- Joins a steel handle tab to a toughened glass pot lid, which must not feel the force of setting.
- Stack from below: rubber flange, 15 mm across and 3 mm thick, to be squeezed to 2.4 mm; glass, 4 mm; rubber pad, squeezed to 0.6 mm; steel tab, 3 mm thick with a 4.6 mm hole.
- The 10 mm hole in the glass is lined with rubber, leaving a 7.2 mm bore.
- The squeezed rubber pushes back with about 140 N; the handle adds up to 100 N of pull.
- The underside sees steam and boiling water and should wipe clean. 200 °C, dishwasher.
- Four to a lid, 400,000 a year.

A shoulder solves the main problem. It is 7.2 mm across and 7.0 mm long, the sum of 2.4, 4 and 0.6 mm, and it stops against the tab. The riveter then squeezes only steel, and the shoulder's length sets the rubber's squeeze.

The part is cold headed in stainless 304 to stand the steam and the dishwasher. The tail is 4.5 mm across and passes the tab's hole. Even if clamp and pull simply add up to 240 N, that is 15 MPa on its 16 mm².

The head under the glass is 15 mm across, so it covers the whole rubber flange, and it is a low dome, 2.6 mm high, that wipes clean. On top, the tail is upset to a drum 7.5 mm across and 2.5 mm high. An orbital riveter does this with a low force, which the shoulder can bear.

The part in CadQuery (millimetres):

```python
"""Lid rivet."""

import math

import cadquery as cq

RIM_T = 0.6
PANE_T = 4
PANE_TOP = RIM_T + PANE_T
BEAD_H = PANE_TOP + RIM_T
BUSH_D = 15
UPPER_GAP = BEAD_H - PANE_TOP
LOWER_GAP = 2.4
CORE_T = 3
LID_RIVET_D = 4.5
SHOULDER_D = 7.2  # keeps the setting force off the glass
LID_SHANKS = [(SHOULDER_D, LOWER_GAP + PANE_T + UPPER_GAP), (LID_RIVET_D, CORE_T)]
LID_HEAD = (BUSH_D, 2.6, 1)  # under the glass
LID_UPSET = (7.5, 2.5, 1.8)


def rivet_head(d, height, side):
    rise = height - side
    radius = ((d / 2) ** 2 + rise**2) / (2 * rise)
    half_angle = math.atan2(rise, d / 2)
    dome_mid = (
        radius * math.sin(half_angle),
        height - radius * (1 - math.cos(half_angle)),
    )
    return (
        cq.Workplane("XZ")
        .moveTo(0, height)
        .threePointArc(dome_mid, (d / 2, side))
        .lineTo(d / 2, 0)
        .lineTo(0, 0)
        .close()
        .revolve(360, (0, 0), (0, 1))
    )


z = 0
part = rivet_head(*LID_HEAD).rotate((0, 0, 0), (1, 0, 0), 180)
for d, length in LID_SHANKS:
    part = part.union(cq.Workplane("XY", origin=(0, 0, z)).circle(d / 2).extrude(length))
    z += length
part = part.union(rivet_head(*LID_UPSET).translate((0, 0, z)))

result = part
```
